We need the cockpit canopy for a 65 g toy car that flies. It is the first thing a buyer sees, in glossy red.

Measure x toward the tail from the middle of the four rotors, y across, z up from the floor. The canopy sits on the body's deck, a plane at z = 34.3 + 0.2x. The deck's half width is 3.4 at x -56.6, 10.2 at -48.4 and 14.7 at -29. From x -29 aft the hood's two pillars rise beside the canopy, and leave a recess whose half width falls from 12.9 at x -29 to 10.8 at -17.5 and 3.6 at -7.4, where it closes.

Two pads, 3.4 across, rise 0.6 above the deck at x -35 and -24 on the centre line. Each has a 1.6 hole, reached from inside the body before it is closed; a screw head there bears 2.0 under the pad's top. Propeller blades pass overhead no lower than z 38. A hand may press on top with 50 N. We make 100,000 a year.

The canopy must look clean, weigh little and pass a hand's push to the deck. I mould it in red PP in a polished cavity, with a wall of about 0.9 mm.

The mould parts on the sloping seat, so no line crosses the visible skin. The gate is at the rear edge, where the hood hides its mark.

Two posts stand on the deck's pads and take 1.4 x 5 tapping screws from inside, so no screw shows. With 2.0 mm under the head, 3 mm of thread bites. The posts are 2.8 mm across at the tip with a 1.1 mm pilot, 5.2 mm² each. If they carried all 50 N, that would be under 5 MPa. Their pilots run up to the skin, because a solid post would leave a sink mark on the gloss. The pointed tip is hollowed for the same reason. Even hollow, the posts meet the skin with a wall of 0.9 mm. With the strip the skin is 1.15 mm thick there, so that is 80% of it, where gloss allows about 60%, and without a groove a faint ring could show. So the skin's inside has a groove 0.3 mm deep and 0.8 mm wide round each post's root, and the pilot goes as deep. The largest ball that fits in the joint shrinks from 1.33 to 1.1 mm, less than the skin's 1.15. The groove leaves 0.85 mm of skin, about as much as beside the strip. Round both roots that is some 15.7 mm², which all 50 N would shear at about 3 MPa.

The top reaches about z 37.6, under the blades. A low raised strip runs along it.

The part in CadQuery (millimetres):

```python
"""Canopy."""

import math
import cadquery as cq

WALL = 0.8
DRAFT = 0.7
SLOPE = math.tan(math.radians(DRAFT))
SMALL_PILOT = 1.1
SMALL_BOSS = 2.8
DECK, DECK_RISE = 34.3, 0.2  # the canopy's seat: height at x = 0, and slope
CANOPY = [(-55, (2.6, 24.0), (1.2, 24.7)), (-48.5, (6.8, 25.3), (2.0, 28.5)), (-42, (9.7, 26.6), (2.7, 31.8)), (-35.5, (11.7, 27.9), (3.3, 34.2)),
          (-29, (13.2, 29.2), (3.8, 35.8)), (-22.5, (13.9, 30.3), (4.2, 36.8)), (-16, (14.0, 30.9), (4.5, 37.0)), (-9.5, (14.0, 30.5), (4.6, 36.4)),
          (-3, (14.0, 29.7), (4.6, 35.3))]
CANOPY_REAR = [(-31, 12.9), (-16, 7.4), (-8.2, 3.2), (-8.2, 0)]
CANOPY_STRIP, STRIP_H = [(-52, 1.3), (-43, 2.4), (-30, 3.5), (-18, 4.2), (-10.5, 4.4)], 0.25  # raised along the top
CANOPY_POSTS = (-35, -24)
CANOPY_PAD = 0.6
GROOVE_D, GROOVE_H = 4.4, 0.27  # round each post's root, against a sink mark; 0.3 deep, since the skin takes its wall 1.1 times


def both_sides(half):
    """A closed outline in plan from its half at +y."""
    return [*half, *[(x, -y) for x, y in reversed(half) if y]]


def inset(points, by):
    """A polygon with each edge moved inward."""
    ring = [cq.Vector(*p) for p in points]
    hand = math.copysign(1, sum(a.cross(b).z for a, b in zip(ring, ring[1:] + ring[:1])))
    normals = [cq.Vector(0, 0, hand).cross(b - a).normalized() for a, b in zip(ring, ring[1:] + ring[:1])]
    moved = [p + (m + n) * (by / (1 + m.dot(n))) for p, m, n in zip(ring, normals[-1:] + normals, normals)]
    return [(p.x, p.y) for p in moved]


def blended(points, blends):
    """A closed wire whose corners are blended over the given shares of the edge before and the edge after."""
    ring, edges = [cq.Vector(*p) for p in points], []
    ends = [(p + (ring[k - 1] - p) * a, p + (ring[(k + 1) % len(ring)] - p) * b) for k, (p, (a, b)) in enumerate(zip(ring, blends))]
    for p, (start, end), (following, _) in zip(ring, ends, ends[1:] + ends[:1]):
        if (end - start).Length > 1e-6:
            edges.append(cq.Edge.makeBezier([start, p, end]))
        if (following - end).Length > 1e-6:
            edges.append(cq.Edge.makeLine(end, following))
    return cq.Wire.assembleEdges(edges)


def arch(half, blends, wall, x):
    """A symmetric section from its half (across, up), which starts on the section's open side; a room reaches past that side."""
    ring = inset([*half, *[(-u, v) for u, v in reversed(half) if u]], wall)
    foot = half[0][1] - abs(wall)
    ring[0], ring[-1] = (ring[0][0], foot), (ring[-1][0], foot)
    mirrored = [(b, a) for (a, b), (u, _) in zip(reversed(blends), reversed(half)) if u]
    return blended([(x, u, v) for u, v in ring], [*blends, *mirrored])


def wedge(faces, wall=0.0):
    """The convex body behind the given (point, outward way) faces and their mirror images in y, less a wall."""
    body = cq.Workplane("XY", origin=(-100, -60, -15)).box(200, 120, 80, centered=False)
    for (x, y, z), (i, j, k) in faces:
        for side in (1, -1) if j else (1,):
            way = cq.Vector(i, side * j, k).normalized()
            plane = cq.Plane(cq.Vector(x, side * y, z) - way * wall, normal=way)
            body = body.cut(cq.Workplane(plane).box(400, 400, 300, centered=(True, True, False)))
    return body


def fence(half, z, lean):
    """Faces for wedge() that stand on an outline which runs aft, and lean inward."""
    return [((*a, z), (cq.Vector(a[1] - b[1], b[0] - a[0]).normalized() + cq.Vector(0, 0, lean)).toTuple()) for a, b in zip(half, half[1:])]


def post(x, y, d, tip, root):
    """A drafted round boss or core pin: d across at its tip, wider toward its root."""
    height = abs(root - tip)
    plane = cq.Plane((x, y, tip), (-1, 0, 0), (0, 0, math.copysign(1, root - tip)))
    cone = cq.Solid.makeCone(d / 2, d / 2 + SLOPE * height, height)
    return cq.Workplane(obj=cone.moved(cq.Location(plane)))


def deck(x):
    return DECK + DECK_RISE * x


def canopy_skin(wall=0.0):
    sections = []
    for x, (y0, z0), (y1, z1) in CANOPY[1 if wall > 0 else 0:]:
        bulge = ((y0 + y1) / 2 + 0.1 * (z1 - z0), (z0 + z1) / 2 + 0.1 * (y0 - y1))
        half = [(y0 + 0.5, 20), (y0, z0), bulge, (y1, z1), (0, z1 + 0.12 * y1)]
        sections.append(arch(half, [(0, 0), (0.08, 0.12), (0.88, 0.9), (0.1, 0.2), (0.8, 0.8)], wall * 1.1, x))
    return (
        cq.Workplane(obj=cq.Solid.makeLoft(sections))
        .intersect(wedge(fence(CANOPY_REAR, 29, 0.04), wall))
        .intersect(wedge([((0, 0, DECK), (DECK_RISE, 0, -1))], -wall))
    )


def canopy_nose():
    """The hollow in the canopy's tip."""
    sections = [cq.Wire.makePolygon([cq.Vector(x, -foot, deck(x) - 0.3), cq.Vector(x, foot, deck(x) - 0.3),
                                     cq.Vector(x, top, z), cq.Vector(x, -top, z)], close=True)
                for x, foot, top, z in ((-52.8, 2.9, 1.2, 25.1), (-48.2, 5.9, 2.1, 27.5))]
    return cq.Workplane(obj=cq.Solid.makeLoft(sections, True))


def make_canopy():
    strip = (
        cq.Workplane("XY", origin=(0, 0, 20))
        .polyline(both_sides(CANOPY_STRIP))
        .close()
        .extrude(25)
    )
    strip = canopy_skin(-STRIP_H).intersect(strip).intersect(wedge([((0, 0, DECK + 1), (DECK_RISE, 0, -1))]))

    room = canopy_skin(WALL)
    groove_skin = canopy_skin(WALL - GROOVE_H)
    for x in CANOPY_POSTS:
        room = room.union(groove_skin.intersect(post(x, 0, GROOVE_D, 40, deck(x) + 2)))
    for x in CANOPY_POSTS:
        pilot = cq.Workplane("XY", origin=(x, 0, 20)).circle(SMALL_PILOT / 2).extrude(21)
        room = room.cut(post(x, 0, SMALL_BOSS, deck(x) + CANOPY_PAD, 40).cut(pilot))

    return canopy_skin().union(strip).cut(room).cut(canopy_nose())


result = make_canopy()
```
